A push-in tube joint lets go when the user presses this piece, which wedges a ring of spring teeth off the tube. Depths count inward from the end face of the sleeve it slides in.

- Sleeve: 8.55 mm bore, 5.7 mm long, with a groove 9.4 mm across from 2.9 to 4.9 mm depth. Its end face spans 8.75 to 9.2 mm diameter.
- Teeth: their faces slope from 7.65 mm diameter at 6.12 mm depth to 5.9 mm at 7.16 mm.
- At rest, stay at least 0.3 mm clear of the teeth. Fully pressed, push them in by about 0.6 mm where touched, then stop on the sleeve.
- The teeth resist with 5 N; a careless hand presses with 100 N.
- Tube of 6.25 to 6.45 mm passes through.
- It must snap in once, by hand, and stay in.
- Room outside the sleeve: 15 mm diameter, 6 mm high.
- Wiped with detergent or ethanol; -18 to 93 °C. 400,000 a year.

Sliding, snapping in and 400,000 a year point to one moulding in acetal, which is slippery and springy.

The nose is a closed ring 7.3 mm across, so it lifts all the teeth together. At rest it stands 0.4 mm off them. The flange starts 1.0 mm above the sleeve, which leaves 0.6 mm to open the teeth before it lands. Outside its 0.25 mm root fillet it meets 4.3 mm² of the sleeve's end face, so an even 100 N gives 23 MPa once the fillet has bedded in by about 0.01 mm on the sleeve's inner edge.

The 8.4 mm stem has a wall of about 0.9 mm. Two tongues, 2.4 mm wide and 3.5 mm long, are cut free by 0.6 mm slots and carry barbs 9.2 mm across. Each catches the groove by 0.325 mm. Snapping in strains a tongue by about 1.5 × 0.9 × 0.325 / 2.9² = 5%, once; this is to be tested.

The bore is 6.6 mm at the tongues' roots and widens both ways by 0.5° of draft. The flange, 11.7 mm across and 2.1 mm thick, gives fingers a rim beside the tube.

The part in CadQuery (millimetres):

```python
"""Release button. A flange on a stem whose nose is a closed ring that wedges the teeth open; two barbed tongues snap into the sleeve's groove.
z counts outward from the flange's underside, which at rest stands 1.0 mm outside the sleeve's end face. Sizes named _AT count outward from the middle of the joint's body."""

from math import cos, radians, sin, tan
import cadquery as cq

TUBE_BORE = 6.6
GLAND_AT = 2.5
GLAND_W = 2.5
WASHER_AT, WASHER_L = GLAND_AT + GLAND_W, 3.0
RING_AT, RING_T = WASHER_AT + WASHER_L, 0.15
RIM_BORE = 9.2
NECK_R = 0.2
TOOTH_ANGLE = 50
BEND_R = 4 * RING_T
SLANT = radians(TOOTH_ANGLE)
ROOT_R = RIM_BORE / 2 - NECK_R
KNEE_R = ROOT_R - (BEND_R + RING_T) * sin(SLANT)  # where a tooth's bend ends and its blade begins
KNEE_Z = (BEND_R + RING_T) * cos(SLANT) - BEND_R
SLEEVE_END_AT = 14.0
LEDGE_AT = 11.1
STROKE = 1.0
FREE_TRAVEL = 0.4  # before the nose meets the teeth, so that it never keeps them from biting
FLANGE_AT, FLANGE_D, FLANGE_T, FLANGE_R, MOUTH = SLEEVE_END_AT + STROKE, 11.7, 2.1, 0.3, 0.3
STEM_D, STEM_R = 8.4, 0.25
NOSE_D, NOSE_L = 7.3, 1.4  # its diameter held to +-0.07
BARB_D, BARB_L, BARB_LAND = 9.2, 0.7, 0.15
TONGUE_W, TONGUE_AT, SLOT_W = 2.4, 13.9, 0.6
DRAFT, BORE_DRAFT = 1, 0.5  # the bore is narrowest at the tongues' roots
NOSE_AT = RING_AT + KNEE_Z - (KNEE_R - NOSE_D / 2) * tan(SLANT) + FREE_TRAVEL

slots = True

nose, barb, root = (at - FLANGE_AT for at in (NOSE_AT, LEDGE_AT, TONGUE_AT))
draft, bore_draft = tan(radians(DRAFT)), tan(radians(BORE_DRAFT))

barbs = (
    cq.Workplane("XZ")
    .polyline([(STEM_D / 2, barb - BARB_L), (BARB_D / 2, barb - BARB_LAND), (BARB_D / 2, barb), (STEM_D / 2, barb)])
    .close()
    .revolve(360, (0, 0), (0, 1))
    .intersect(cq.Workplane("XY").box(FLANGE_D, TONGUE_W, -2 * nose))
)

button = (
    cq.Workplane("XZ")
    .polyline([
        (TUBE_BORE / 2 + (root - nose) * bore_draft, nose), (NOSE_D / 2, nose), (STEM_D / 2, nose + NOSE_L),
        (STEM_D / 2, 0), (FLANGE_D / 2, 0), (FLANGE_D / 2 - FLANGE_T * draft, FLANGE_T), (TUBE_BORE / 2 + MOUTH, FLANGE_T),
        (TUBE_BORE / 2 + (FLANGE_T - MOUTH - root) * bore_draft, FLANGE_T - MOUTH), (TUBE_BORE / 2, root)])
    .close()
    .revolve(360, (0, 0), (0, 1))
)
button = button.faces(">Z").edges(cq.selectors.RadiusNthSelector(-1)).fillet(FLANGE_R)
button = button.faces("|Z").faces("<Z[1]").edges(cq.selectors.RadiusNthSelector(0)).fillet(STEM_R)
button = button.union(barbs)

if slots:
    tip = barb - BARB_L
    slot = (
        cq.Workplane("YZ")
        .polyline([
            (-TONGUE_W / 2 - SLOT_W, root), (-TONGUE_W / 2 - SLOT_W, tip - SLOT_W),
            (TONGUE_W / 2 + SLOT_W, tip - SLOT_W), (TONGUE_W / 2 + SLOT_W, root),
            (TONGUE_W / 2, root), (TONGUE_W / 2, tip), (-TONGUE_W / 2, tip), (-TONGUE_W / 2, root)])
        .close()
        .extrude(FLANGE_D / 2, both=True)
        .edges("|X").edges("<Z or >Z").fillet(STEM_R)
    )
    button = button.cut(slot)

result = button
```
